The cover closes the cell well in the back of a wall clock. Owners open it with bare fingers, once or twice a year, and it must not come away as a loose set of pieces.

Measure from the tray's outer face and the opening's centre. The recess is 68.5 x 74.5 mm and 2 mm deep. At the middle of both 68.5 mm edges there is a slot 15 mm wide, running from 28.75 mm to 41.25 mm from the centre. Between 37.25 and 41.25 mm it is roofed on the outside by a ledge, whose hidden face is 2.5 mm deep. There is 16 mm of free depth behind the slots.

The wall is 4 mm outside the tray's face. The cells come up to 2.5 mm below that face.

Our tools open in one straight line, with no side-moving cores. 30,000 a year, indoor use.

A latch moulded in one with the cover leaves no loose pieces. ABS is springy enough for it, and the plate is 68 x 74 x 2 mm, with 0.25 mm of play all round and 0.5 mm over the cells.

On one edge a 1.2 mm tongue reaches 2.5 mm out and hooks behind the ledge. On the other a folded latch, 14 mm wide and 14 mm deep, snaps in. Folding gives two 1.5 mm legs in little room, and if pushed too far they meet, which stops the latch. Its barbs catch 0.8 mm of the ledge, with 0.3 mm of clearance behind it.

A tab stands 2.5 mm outside the face, still 1.5 mm off the wall, with a 6 mm lip for a fingernail.

Tongue and barbs lie beyond the plate's outline, and the lip sits in a gap between the barbs. Both halves of a straight-opening mould can therefore reach every face. The force to free the latch, an estimated 4 N, is to be tested.

The model, in FreeCAD:

```python
"""Cell cover."""

import math

import FreeCAD as App
import Part
from FreeCAD import Vector

WALL = 2.5
THIN = 2
DRAFT = 1
COVER_L = 68
COVER_W = 74
CATCH_W = 14
LATCH_ROOM, LATCH_H, BARB, CATCH_Z = 5.3, 14, 1.05, WALL + 0.3  # the legs' meeting stops the latch
COVER_TONGUE_L, COVER_TONGUE_T = 2.5, 1.2
LEG_T, TAB_H, NAIL_LIP = 1.5, 2.5, (6, 1, 1)  # the lip's width, reach and thickness


def extrude_profile(points, width):
    """Solid of a (y, z) profile, centred on x = 0."""
    wire = Part.makePolygon([Vector(-width / 2, y, z) for y, z in points + points[:1]])
    return Part.Face(wire).extrude(Vector(width, 0, 0))


def round_top(solid, radius):
    """Fillet the top edges that run along x."""
    top = solid.BoundBox.ZMax
    edges = [
        e for e in solid.Edges
        if e.BoundBox.ZMin > top - 0.01 and e.BoundBox.YLength < 0.01
    ]
    return solid.makeFillet(radius, edges)


def over_nail_lip():
    """The room over the tab's lip, which parts the barb in two."""
    edge, (width, _, thickness) = COVER_W / 2, NAIL_LIP
    height = LATCH_H + TAB_H
    spread = 2 * height * math.tan(math.radians(DRAFT))
    wires = []
    for z, grow in ((thickness - TAB_H, 0), (thickness - TAB_H + height, spread / 2)):
        x = width / 2 + grow
        y1, y2 = edge - 0.25 - grow, edge - 0.25 + LATCH_ROOM + grow
        wires.append(Part.makePolygon([
            Vector(-x, y1, z), Vector(x, y1, z), Vector(x, y2, z), Vector(-x, y2, z), Vector(-x, y1, z),
        ]))
    return Part.makeLoft(wires, True, True)


def latch_envelope():
    """Outside of the cover's folded latch, with its barb and finger tab."""
    edge, root = COVER_W / 2, COVER_W / 2 - LATCH_ROOM
    latch = extrude_profile([
        (root - 0.2, 0), (edge - 0.1 - LEG_T, 0), (edge - LEG_T, -TAB_H), (edge - 0.2, -TAB_H),
        (edge - 0.1, CATCH_Z), (edge + BARB, CATCH_Z), (edge + BARB, CATCH_Z + 0.5), (edge - 0.3, CATCH_Z + 4),
        (edge - 0.5, LATCH_H), (root + 0.2, LATCH_H),
    ], 2 * CATCH_W)
    latch = round_top(latch, 2)
    # the sides draw in both ways from z = 0
    half, height = CATCH_W / 2, LATCH_H + 1
    end = half - height * math.tan(math.radians(DRAFT))
    outline = [(-end, -height), (end, -height), (half, 0), (end, height), (-end, height), (-half, 0), (-end, -height)]
    wire = Part.makePolygon([Vector(x, 0, z) for x, z in outline])
    sides = Part.Face(wire).extrude(Vector(0, COVER_W, 0))
    return latch.common(sides)


edge, root = COVER_W / 2, COVER_W / 2 - LATCH_ROOM
cover = Part.makeBox(COVER_L, COVER_W, THIN, Vector(-COVER_L / 2, -COVER_W / 2, 0))
cover = cover.makeFillet(3, [e for e in cover.Edges if e.BoundBox.ZLength > THIN / 2])
cover = cover.cut(
    Part.makeBox(CATCH_W + 3, LATCH_ROOM, THIN, Vector(-(CATCH_W + 3) / 2, root + 1, 0))
)
cover = cover.fuse(latch_envelope()).removeSplitter()

top, inner, outer = LATCH_H - LEG_T, root - 0.2 + LEG_T, edge - 0.1 - LEG_T
fold = extrude_profile([(inner, 0), (outer, 0), (outer - 0.4, top), (inner + 0.4, top)], CATCH_W)
cover = cover.cut(round_top(fold, 0.7))

# lip for a fingernail
lip = Part.makeBox(*NAIL_LIP, Vector(-NAIL_LIP[0] / 2, edge - 0.25, -TAB_H))
cover = cover.fuse(lip).removeSplitter().cut(over_nail_lip())

# tongue
tip, top = -edge - COVER_TONGUE_L, CATCH_Z + 0.5 + COVER_TONGUE_T
tongue = extrude_profile([
    (-edge, THIN), (-edge + 3, THIN), (-edge + 2, top), (tip, top), (tip, top - COVER_TONGUE_T),
    (-edge, CATCH_Z),
], CATCH_W)

result = cover.fuse(tongue).removeSplitter()
Part.show(result)
```
